The battery of a camera drone is plugged in several times a day by people in a hurry. The socket is soldered to the edge of the power board. Datum: board surface midway between the two solder pins; the socket faces +y.

- Battery plug: two 8 mm contacts, 14 mm apart, 18 mm deep, in a shroud that takes the socket's nose. Plus is at +x, and the plug must not go in reversed.
- Board: 2 mm thick, on four brass standoffs, with 5.2 mm holes at x = ±7. Its edge is at y = 7.5.
- Beyond the edge a PA12 pillar, 12 mm across, supports the socket at y = 18, where an M3 screw comes up 5 mm past the board surface.
- Beside the socket: at +x the arming socket, 3 mm away, whose plug has a shroud too; at -x a post of the frame, 2 mm away.
- 22.2 V, 200 A peak.
- The solder must not carry the plug forces alone.
- Yearly need: 200.

A mould of our own makes no sense for 200 sockets, so this is a stock type: a moulded PA6 body with brass contacts.

The body is 28 wide, 14 high and 34 long. It begins 5 mm behind the solder pins and stands out over the board's edge, so that the plug stays clear of the board. Two 8 mm bores, 18 deep, take the plug's contacts. They have 3 mm of body outside them and 6 mm between them.

Both corners on the minus side are cut by 3.5 mm. The face is flat and the bores are alike, so the corners work only on the plug's shroud: one of the same section goes over the nose only one way round. It must reach past the plug's contacts, or a reversed plug touches before the corners stop it.

The pillar is in the way of a plain shroud: underneath, only the last 5 mm of the nose is free, against 18 mm of contact. So the plug's designer is asked for a shroud 20 mm long, which leads the contacts by 2 mm, with a slot underneath for the pillar, 13 mm wide and 16 mm long from the shroud's mouth. The nose stands 29 - 7.5 = 21.5 mm out from the board's edge, so this shroud stops 1.5 mm short of the board. Its walls are to be 1.3 mm at most, and those of the arming plug's shroud too: that leaves 3 - 2 × 1.3 = 0.4 mm between the two for play, and 0.7 mm to the post. The shroud is part of the plug, so the model below has only the socket.

The solder pins are 5 mm thick and reach 3 mm down, so they stand 1 mm out of the board for a full joint. An M3 thread, 7 mm deep, enters the underside at y = 18, midway between the bores, with 1.5 mm to each. The brass of the contacts takes some of that: a wall of 1 mm leaves 0.5 mm of plastic, which is enough for 22.2 V.

Screwed to the pillar there, the socket can't tip and pry at its solder pins. The screw takes only a small share of the straight push and pull, as the board on its brass standoffs is much stiffer than the plastic pillar. Most goes through the pins, which bear on the walls of their holes: a hard pull of 100 N makes 100 / (2 × 5 × 2) = 5 MPa there, which the joint stands.

CAD program (CadQuery, mm):

```python
"""Battery socket. Stands on the board over its solder pins, and faces +y."""

import cadquery as cq

POST_THREAD = 7
POWER_T = 2
RIGHT = 1
SOCKET_SCREW = 18

w, h, length = 28, 14, 34
back = 5  # from its solder pins to its closed end
pitch = 14
contact, depth = 8, 18
pin = 5
plus = RIGHT


def keyed_section(w, h, plus):
    """Of a socket or its plug, across y; two cut corners on the minus side let them mate only one way round."""
    w, cut = w / 2, h / 4
    corners = [(-w, 0), (w - cut, 0), (w, cut), (w, h - cut), (w - cut, h), (-w, h)]
    return [(-plus * x, z) for x, z in corners]


socket = (
    cq.Workplane("XZ", origin=(0, -back, 0))
    .polyline(keyed_section(w, h, plus))
    .close()
    .extrude(-length)
)

pins = (
    cq.Workplane("XY")
    .rarray(pitch, 1, 2, 1)
    .circle(pin / 2)
    .extrude(-(POWER_T + 1))
)

contacts = (
    cq.Workplane("XZ", origin=(0, length - back, h / 2))
    .rarray(pitch, 1, 2, 1)
    .circle(contact / 2)
    .extrude(depth)
)

screw = cq.Workplane("XY").center(0, SOCKET_SCREW).circle(3 / 2).extrude(POST_THREAD)

result = socket.union(pins).cut(contacts).cut(screw)
```
